Anchor for a cable bundle in the side bays of a robot arm, two in each robot, 600 a year.

- Datum: a machined pad on the casting, 14 mm across, with one M4 thread in its middle.
- The bundle, wires and two air hoses in braid, is 11 to 13 mm thick. It crosses above the pad with its centre 17 mm up, and must clear the screw's head.
- It is held by an ordinary cable tie, which must not slide up or down.
- A cover closes the bay 30 mm above the pad.
- Beyond the anchor the bundle twists with the joint, up to 170 degrees each way at one and 133 at the other, millions of times. Nothing here may cut the insulation.

One screw and a tie call for no more than a small angle: 1.5 mm DC01 steel, laser-cut, bent once. It is 14 mm wide, like the pad.

The upright stands 10 mm beside the screw, so an M4 head and its key fit in front of it. It is 24 mm high, 6 below the cover. The bundle lies against it, over the screw; at 13 mm thick its underside is 10.5 mm up, and the head ends at 5.5.

Between 14 and 20 mm up, the upright narrows from 14 to 8 mm. The tie lies round this neck, centred on the bundle, and the wider metal above and below keeps it there. A 5 × 2 mm slot lower down can take a tie instead.

A twisting bundle would saw through on a bare laser edge. The part is tumbled, then coated with 0.12 mm of nylon powder.

CAD program (build123d, mm):

```python
"""Cable bracket."""

from build123d import *

CLEAR = {3: 3.4, 4: 4.5, 5: 5.5, 6: 6.6, 8: 9}
SHEET = 1.5
BRACKET_W, BRACKET_WAIST, BRACKET_FOOT, BRACKET_H = 14, 8, 10, 24
BRACKET_NECK, BRACKET_SLOT = (14, 20), (5, 2, 10)  # a tie lies round the neck, or passes the slot: width, height, level


def angle_section(back, foot, height):
    """A strip that lies from -back to foot and is bent up there, at a radius of its thickness."""
    face = Face(Wire.make_polygon([(-back, 0), (foot + SHEET, 0), (foot + SHEET, height), (foot, height), (foot, SHEET), (-back, SHEET)]))
    for corner, r in (((foot + SHEET, 0, 0), 2 * SHEET), ((foot, SHEET, 0), SHEET)):
        face = face.fillet_2d(r, [face.vertices().sort_by_distance(corner)[0]])
    return Plane.XZ * face


with BuildPart() as bracket:
    extrude(angle_section(BRACKET_W / 2 - 1, BRACKET_FOOT, BRACKET_H), amount=BRACKET_W / 2, both=True)
    Hole(CLEAR[4] / 2)
    with Locations(*((BRACKET_FOOT, s * BRACKET_W / 2, sum(BRACKET_NECK) / 2) for s in (1, -1))):
        Box(4 * SHEET, BRACKET_W - BRACKET_WAIST, BRACKET_NECK[1] - BRACKET_NECK[0], mode=Mode.SUBTRACT)
    with Locations((BRACKET_FOOT, 0, BRACKET_SLOT[2])):
        Box(4 * SHEET, *BRACKET_SLOT[:2], mode=Mode.SUBTRACT)

result = bracket.part
```
